- Shows the shaft size and torque setting on a safety clutch; the details are added later, so it is supplied without print.
- Surface: a blackened steel cylinder of 130 mm diameter. The plain band runs from 0.5 to 10.5 mm from its free edge, with a chamfer on one side and a 3 mm radius up to a larger rim on the other.
- The text should be readable from one side without turning the shaft.
- The clutch turns at up to 2,500 rpm, indoors, near grease and oil mist.
- 400 a year.

Oil mist would soak paper, so this is white polyester film with adhesive, 0.2 mm thick. It bends easily round a 65 mm radius, and white shows up against black steel.

The plain band is 10 mm wide. A 9.5 mm label leaves a quarter of a millimetre at each edge, so it stays off the chamfer and the radius, where it would start to lift.

It covers 74° of the cylinder, about 84 mm of length. That is little enough to be seen at one glance from the side. The shape is a plain rectangle cut from film, and the face is left blank for the later marking.

The part in CadQuery (millimetres):

```python
"""Label, bent as it sits: z = 0 is its own edge, 0.75 mm in from the cylinder's free edge."""

import cadquery as cq

FLANGE_D = 130
LABEL_W, LABEL_T, LABEL_ARC = 9.5, 0.2, 74

label = (
    cq.Workplane("XZ")
    .moveTo(FLANGE_D / 2, 0)
    .rect(LABEL_T, LABEL_W, centered=False)
    .revolve(LABEL_ARC, (0, 0, 0), (0, 1, 0))
)

result = label
```
